Rear half of a NEMA 5-20R outlet that is pushed into a steel panel from the front, without tools. It holds four contacts and keeps the outlet in the panel.

Datum: centre of the panel cut-out, x right, y up; depths from the panel's outside.
- Cut-out 25.6 wide (x) by 26; sheet 1.34 thick with its paint; next cut-out 30 away in x.
- The outlet body is 25.2 × 25.6 for its first 1 mm, which centres it in the cut-out. Behind that it is 22.9 × 25.6 and tapers to 22.4 × 25.1 at its end, 23 deep. Two 2.3 pins stand on it at (5.9, 10.4) and (1.4, −10.4), to be melted over.
- Contact tabs, 1 thick in x and 4.8 wide in y, pass backward at (−0.7, 7.45), (−0.7, −2.85), (−9.5, −2.85) and (9.4, −9).
- The first contact lies 2 in front of the body's end, the third and fourth 1; the second rests on the third.
- 2.5 wires are soldered to the tabs, centred 34 deep.
- Pull on the outlet: 67 N. Live at 120 V, 20 A.
- 15,000 a year.

Live contacts, a snap fit and soldering nearby lead me to flame-retardant nylon with 30% glass, injection moulded. A plate 25.2 mm square and 2 mm thick passes the cut-out.

Two wings, 1.2 mm thick and 16 mm wide, rise beside the body and lean out until each tip catches 1 mm behind the panel. Going in, a tip bends 1 mm over 21.65 mm of length: 1.5 × 1.2 × 1 / 21.65² = 0.4% strain. The worst comes earlier, as the panel's edge rides up the slant: 0.2 mm at 7.15 mm from the root, 1.5 × 1.2 × 0.2 / 7.15² = 0.7%. With 0.07 mm of paint on the cut-out's sides it is 0.13 mm at 4.65 mm, or 1.1%. This nylon breaks near 3% when dry, so it takes that for a single push. The tips slope by 0.2 mm over their thickness, so they wedge against the paint yet are too flat to slip. At 67 N each wing carries 34 N along its length.

Each tab is pressed into a sleeve that reaches 5 mm back from the plate's front. The slot is 0.1 mm narrower than the tab. Nearly 5 mm of bare tab remains between sleeve and wire, to spare the plastic from the soldering heat. Narrow pads set the contacts' heights, and two 2.4 mm holes take the pins.

The model, in CadQuery:

```python
"""Outlet back."""

import cadquery as cq

DRAFT = 0.6  # degrees, on moulded walls
PLAY = 0.1
OUTLET_CUTOUT = (25.6, 26)
STAKE_D = 2.3
BLADE_X, EARTH_Y, BLADE_PITCH, EARTH_OFF = -6, 2.3, 12.7, 11.9
EARTH_X, LINE_Y, NEUTRAL_Y = BLADE_X + EARTH_OFF, EARTH_Y + BLADE_PITCH / 2, EARTH_Y - BLADE_PITCH / 2
BOX_DEEP = 23
POSTS = [(EARTH_X, 10.4), (1.4, -10.4)]
BACK, BACK_T, SLEEVE, SLEEVE_WALL = 25.2, 2, 3, 1.2
WING_T, WING_W, WING_CATCH, WING_GAP, WING_SLOPE = 1.2, 16, 1, 1.35, 0.2  # the tip wedges behind the coated face, too flat to slip
WING_TIP, WING_H = OUTLET_CUTOUT[0] / 2 + WING_CATCH, BOX_DEEP - WING_GAP
CONTACT_T = 1
NECK_W = 3.4
TAB_W = 4.8
TAB_DOWN = 14
NECK_OFF, END_TAB, SIDE_TAB, EARTH_ROW = 1.2, 5.3, 3.5, -9
BLADE_CLIP = dict(width=7.6, y=0, pad=2, throat=(0.3, 8.2), mouth=(2.4, 5.6), forked=True)  # each leaf presses a blade with 16 N
LINE_CLIP = dict(BLADE_CLIP, roots=(-2.3, 4.9), tab=(NECK_OFF, 0, 90, END_TAB))
NEUTRAL_CLIP = dict(BLADE_CLIP, roots=(-4.9, 2.3), tab=(-NECK_OFF, 0, 90, END_TAB))
CROSS_CLIP = dict(width=4.4, y=-5.2, pad=1, throat=(0.3, 9.5), mouth=(2.4, 6.9), forked=False, roots=(-3.5, 3.5), tab=(0, NECK_OFF, 180, SIDE_TAB))
EARTH_CLIP = dict(width=6, y=0, pad=1, throat=(3.5, 4.5), mouth=(4.6, 2.5), forked=False, roots=(-3.5, 3.5), tab=(0, EARTH_Y - EARTH_ROW, 180, SIDE_TAB))
CLIPS = [(LINE_CLIP, cq.Location((BLADE_X, LINE_Y, 0), (0, 0, -90))), (NEUTRAL_CLIP, cq.Location((BLADE_X, NEUTRAL_Y, 0), (0, 0, -90))),
         (CROSS_CLIP, cq.Location((BLADE_X, NEUTRAL_Y, 0))), (EARTH_CLIP, cq.Location((EARTH_X, EARTH_Y, 0), (0, 0, 180)))]
BASE = (True, True, False)


def tab_line(clip):
    """Where a clip's tab starts, and its middle line from there."""
    x, y, angle, run = clip["tab"]
    return cq.Location((x, y, 0), (0, 0, angle)), [(0, CONTACT_T / 2), (run, CONTACT_T / 2), (run, -clip["pad"] - TAB_DOWN)]


TABS = [place * tab_line(clip)[0] * cq.Location((clip["tab"][3], 0, 0)) for clip, place in CLIPS]  # where they pass through the back

# The body stands on z = 0; each contact lies on a pad, with its tab pressed into a sleeve; two wings catch behind the face
wings = (
    cq.Workplane("XZ")
    .polyline([(BACK / 2 - WING_T, 0), (BACK / 2, 0), (WING_TIP, WING_H - WING_SLOPE), (WING_TIP - WING_T, WING_H)])
    .close()
    .extrude(WING_W / 2, both=True)
    .mirror("YZ", union=True)
    .intersect(cq.Workplane("XY").rect(2 * BACK, WING_W).extrude(BOX_DEEP, taper=DRAFT))
)
back = cq.Workplane("XY", origin=(0, 0, -BACK_T)).box(BACK, BACK, BACK_T, centered=BASE).union(wings)

for clip, place in CLIPS:
    if clip is not NEUTRAL_CLIP:  # which lies on the cross contact
        x, y = clip["tab"][:2]
        start, end = clip["y"] - clip["width"] / 2, max(y + NECK_W / 2, clip["y"] + clip["width"] / 2)
        pad = (
            cq.Workplane("XY")
            .pushPoints([place * cq.Location((x, (start + end) / 2, 0))])
            .box(NECK_W - 1, end - start, clip["pad"], centered=BASE)
        )
        back = back.union(pad)

tabs = cq.Workplane("XY", origin=(0, 0, -BACK_T - SLEEVE)).pushPoints(TABS)
sleeves = tabs.box(CONTACT_T + 2 * SLEEVE_WALL, TAB_W + 2 * SLEEVE_WALL, BACK_T + SLEEVE, centered=BASE, combine=False)
slots = tabs.box(CONTACT_T + PLAY / 2, TAB_W - PLAY, BACK_T + SLEEVE, centered=BASE, combine=False)
for sleeve in sleeves.vals():
    back = back.union(cq.Workplane(obj=sleeve))
for slot in slots.vals():
    back = back.cut(cq.Workplane(obj=slot))

back = back.cut(cq.Workplane("XY").pushPoints(POSTS).circle((STAKE_D + PLAY) / 2).extrude(-BACK_T))

result = back
```
